We need a short input shaft that brings a belt's drive into the strain-wave gear of a robot's wrist. Distances run outward from the outer face of the gear's hub. The hub is 13.8 mm long inward from there, with a 9 mm bore and a keyway for a 3 mm key. Two ball bearings, 10 x 19 x 5 mm, start at 2 mm and at 13 mm. A toothed pulley with a 10.02 mm bore and an M4 set screw covers 20.5 to 30.5 mm. The shaft is pushed into the hub from outside, after the gear is already in place and out of sight. It carries up to 1.7 N m at 5,500 rpm, reversing, with about 180 N of belt pull. Twelve a year.

Blind assembly settles the inner end. It is 8.97 mm in diameter, 0.03 mm under the hub's bore, so it slides in by hand. A keyseat 10 mm long holds the key while the shaft goes in.

Next comes a 12.5 mm collar, 1.5 mm long. The first bearing's inner ring sits against it, and it stays 0.5 mm clear of the hub, so the bearings alone place the shaft endwise.

From there one ground journal of 10.01 mm runs through both bearings and the pulley. The bearings are a light press, and the pulley's set screw bears on a flat 1 mm deep.

The pulley overhangs the outer bearing by 10 mm: 180 N × 10 mm over 98 mm³ is 18 MPa. Plain C45, turned from bar in two chuckings, is ample.

The model, in build123d:

```python
"""Bend shaft. z points outward, and the outer face of the gear's hub is at z = 56."""

import math
from build123d import *

TIGHT = 0.01
PILOT = 0.03
PULLEY_Y = (76.5, 86.5)
WAVE_SEAT_Y = 40
X, Y, Z = Vector(1, 0, 0), Vector(0, 1, 0), Vector(0, 0, 1)
CUT = Mode.SUBTRACT


def spot(axis, w, u=0, v=0):
    """The point at w along the axis; (u, v) are (y, z) for x, (x, z) for y and (x, y) for z."""
    return Vector({"x": (w, u, v), "y": (u, w, v), "z": (u, v, w)}[axis])


def across(axis, w):
    return Plane(spot(axis, w), x_dir=Y if axis == "x" else X, z_dir={"x": X, "y": -Y, "z": Z}[axis])


def outline(points):
    """A polygon; a third number rounds that corner."""
    flat = [p[:2] for p in points]
    clockwise = sum(a[0] * b[1] - a[1] * b[0] for a, b in zip(flat, flat[1:] + flat[:1])) < 0
    with BuildSketch() as s:
        Polygon(*(flat[::-1] if clockwise else flat), align=None)
        for p in points:
            if len(p) > 2 and p[2]:
                fillet(s.vertices().sort_by_distance((p[0], p[1], 0))[0], p[2])
    return s.sketch


def oblong(u0, u1, v0, v1, r=0):
    with BuildSketch() as s:
        with Locations(((u0 + u1) / 2, (v0 + v1) / 2)):
            RectangleRounded(abs(u1 - u0), abs(v1 - v0), r) if r else Rectangle(abs(u1 - u0), abs(v1 - v0))
    return s.sketch


def pad(sketch, axis, a, b, mode=Mode.ADD, edge=(0, 0)):
    """Extrudes a sketch from a to b along the axis; edge rounds the rim at a and at b."""
    way = spot(axis, 1 if b > a else -1)
    with BuildPart() as p:
        extrude(across(axis, a) * sketch, abs(b - a), dir=way)
        for r, end in zip(edge, (0, -1)):
            if r:
                fillet(p.faces().sort_by(Axis((0, 0, 0), way))[end].outer_wire().edges(), r)
    add(p.part, mode=mode)


def block(x0, x1, y0, y1, z0, z1, mode=Mode.ADD):
    pad(oblong(x0, x1, y0, y1), "z", z0, z1, mode)


def spun(profile, mode=Mode.ADD):
    """Revolves a list of (radius, z) about z."""
    revolve(Plane.XZ * outline(profile), Axis.Z, mode=mode)


def stepped(outside, inside=(), lead=0.5):
    """The section of a turned piece from its steps (diameter, from z, to z), with a lead-in on every outer corner."""
    out = [(d / 2, z) for d, a, b in outside for z in (a, b)]
    back = [(d / 2, z) for d, a, b in inside for z in (a, b)][::-1] or [(0, out[-1][1]), (0, out[0][1])]
    points, section = out + back, []
    for a, b, c in zip(points[-1:] + points, points, points[1:] + points[:1]):
        convex = (b[0] - a[0]) * (c[1] - b[1]) - (b[1] - a[1]) * (c[0] - b[0]) > 0
        if lead and convex and b[0] and min(math.dist(a, b), math.dist(b, c)) > 2.5 * lead:
            section += [tuple(b[i] + (n[i] - b[i]) * lead / math.dist(n, b) for i in (0, 1)) for n in (a, c)]
        else:
            section.append(b)
    return section


SMALL_BEARING = (10, 19, 5)
INPUT_Z, INPUT_FLAT, FLAT_Z = 58, 4, PULLEY_Y[0] + 0.5
GENERATOR_BORE = 9
GENERATOR_Z = (WAVE_SEAT_Y + 2.2, INPUT_Z - 2)
BEND_KEY = (3, 3, 10)
BEND_KEY_Z = 50
BEND_KEY_FLOOR = 2.7
BEND_KEYSEAT = (oblong(-BEND_KEY[0] / 2, BEND_KEY[0] / 2, BEND_KEY_Z - BEND_KEY[2] / 2, BEND_KEY_Z + BEND_KEY[2] / 2, 1.49), "x", GENERATOR_BORE / 2, BEND_KEY_FLOOR)
BEND_JOURNAL = (SMALL_BEARING[0] + TIGHT, INPUT_Z, PULLEY_Y[1])


def bend_shaft_section(grinding=0):
    (d, start, end), collar = BEND_JOURNAL, GENERATOR_Z[1] + 0.5
    return stepped([(GENERATOR_BORE - PILOT, GENERATOR_Z[0] + 1, collar), (12.5, collar, start), (d + 2 * grinding, start, end)], lead=0.3 + grinding)


with BuildPart() as p:
    spun(bend_shaft_section())
    pad(*BEND_KEYSEAT, CUT)
    block(INPUT_FLAT, 6, -6, 6, FLAT_Z, PULLEY_Y[1] + 1, CUT)

result = p.part
```
